A robot's hollow cast upper arm has a window in its flat outer face, 250 by 50 mm, left by the casting core, and this part closes it against dust. Six M4 threads surround the window, at 0 and ±131 mm along the arm and ±35 mm across from its middle. Two cable clamps leave 320 mm free along the arm, and the conduit between them, 25 mm thick, runs along the middle with its underside 5 mm above the face. It moves with the arm, carries nothing, and is made 800 times a year.

Only 5 mm is free under the conduit, so the cover is flat sheet, 2 mm thick, which leaves about 3 mm. The screws lie 35 mm off the middle, so their heads stand beside the conduit and not under it.

At 286 by 86 mm it laps the window by 18 mm on every side and stays 17 mm clear of each clamp. The 4.5 mm holes keep 8 mm or more from hole centre to edge, and the corners are rounded to 10 mm.

It rides on a moving arm, so it is aluminium: 286×86×2 mm³ weighs 0.13 kg, against 0.39 kg in steel. It is cut by laser, deburred and painted with the arm's colour. The long sides have a third pair of screws in the middle, which halves the free span to 131 mm and keeps the thin edge down on the face.

The model, in FreeCAD:

```python
"""Arm cover."""

import FreeCAD as App
import Part
from FreeCAD import Vector

SHEET = 2
CLEAR = {3: 3.4, 4: 4.5, 5: 5.5, 6: 6.6, 8: 9, 10: 11, 16: 17.5}
ARM_COVER = (286, 86)
ARM_COVER_HOLES = [(x, y) for x in (-ARM_COVER[0] / 2 + 12, 0, ARM_COVER[0] / 2 - 12) for y in (8 - ARM_COVER[1] / 2, ARM_COVER[1] / 2 - 8)]


def pierced(plate, thickness, *holes):
    """A flat plate less its holes, each given as (diameter, points)."""
    drills = [
        Part.makeCylinder(size / 2, thickness + 2, Vector(x, y, -1))
        for size, points in holes
        for x, y in points
    ]
    return plate.cut(drills)


def rounded(length, width, radius, thickness):
    plate = Part.makeBox(length, width, thickness, Vector(-length / 2, -width / 2, 0))
    corners = [
        e for e in plate.Edges
        if abs(e.BoundBox.ZLength - thickness) < 0.01
        and e.BoundBox.XLength < 0.01
        and e.BoundBox.YLength < 0.01
    ]
    return plate.makeFillet(radius, corners)


thickness = SHEET

result = pierced(rounded(*ARM_COVER, 10, thickness), thickness, (CLEAR[4], ARM_COVER_HOLES))
Part.show(result)
```
